Drawers in a bedside chest slide on a pair of these, and the pair above keeps an open drawer from tipping. Measure from the back face of the front rail.

- The case side has a groove 16.2 mm high and 3 mm deep, open to the rear, that starts 6 mm in front of the rail's back face. It has a 2.1 mm pilot 100 mm behind the rail, 10 mm deep from the groove floor, for a 3 x 25 mm countersunk screw.
- The rail is 16 mm high, with a groove at mid-height, 4.2 mm wide and 6 mm deep.
- The case's back is 201 mm behind the rail.
- A closing stop is glued on top of each, 185 to 200 mm behind the rail.
- Drawer sides run 1 to 10 mm from the case side, level with the rail's top and underside.
- A 4 mm panel must be held between the lowest pair, at mid-height.
- Each carries about 20 N down or 12 N up, rubbing.
- 2,400 a year, for left and right.

Rubbing wear calls for a hard, close-grained wood, so this is beech, waxed except on the last 15 mm at the rear, where glue must hold the closing stop. The section is 22 x 16 mm: 3 mm sits in the side and 19 mm shows, well beyond the drawer side's track.

A 4 mm stub tenon, 5 mm long, enters the rail's groove and keeps the front end level. The inner edge has a groove 6 mm deep and 4.2 mm wide for the panel, with 5.9 mm of wood above and below. The screw goes in through that groove, past a 6.5 mm bore in its lips, and the countersunk head lies flush with the groove floor. A panel can then slide past it.

Everything is symmetrical about mid-height, so the same piece turned over serves the other side. With 2,400 a year, that saves a second variant. The length is 200 mm, 1 mm short of the back.

CAD program (OpenSCAD, mm):

```openscad
// Runner. Origin: the edge that lies in the side, at the tenon's shoulder. Turned over, it serves on the right.

$fn = 96;

DEPTH = 270;
PLY = 4; // back, dust panel and stub tenon
FIT = 0.2; // play of a tongue or panel in its groove
SPARE = 1; // a hole, slot or seat is this much deeper or longer than what goes into it
BACK_Y = DEPTH - PLY;
RAIL_H = 16;
RAIL_D = 65;
RUNNER_W = 22;
RUNNER_L = BACK_Y - RAIL_D - SPARE;
GROOVE = 6; // depth of a groove
TONGUE = 5; // how far a tongue goes in
CASE_D = 3;
CASE_CLEAR = 3.4;
HEAD_BORE = 6.5; // sinks a runner's screw under its groove
eps = 0.01;

module runner() {
    difference() {
        union() {
            translate([0, 0, -RAIL_H / 2])
                cube([RUNNER_W, RUNNER_L, RAIL_H]);

            // stub tenon
            translate([0, -TONGUE, -PLY / 2])
                cube([RUNNER_W - GROOVE, TONGUE + eps, PLY]);
        }

        // groove for the dust panel
        translate([RUNNER_W - GROOVE, -eps, -(PLY + FIT) / 2])
            cube([GROOVE + eps, RUNNER_L + 2 * eps, PLY + FIT]);

        translate([RUNNER_W - GROOVE, RUNNER_L / 2, 0]) {
            rotate([0, 90, 0])
                cylinder(d = HEAD_BORE, h = GROOVE + eps);

            // Clearance hole with the 90 degree countersink of a DIN 7997 wood screw.
            rotate([0, -90, 0])
                translate([0, 0, -eps]) {
                    cylinder(d = CASE_CLEAR, h = RUNNER_W);
                    cylinder(r1 = CASE_D + eps, r2 = 0, h = CASE_D + eps);
                }
        }
    }
}

runner();
```
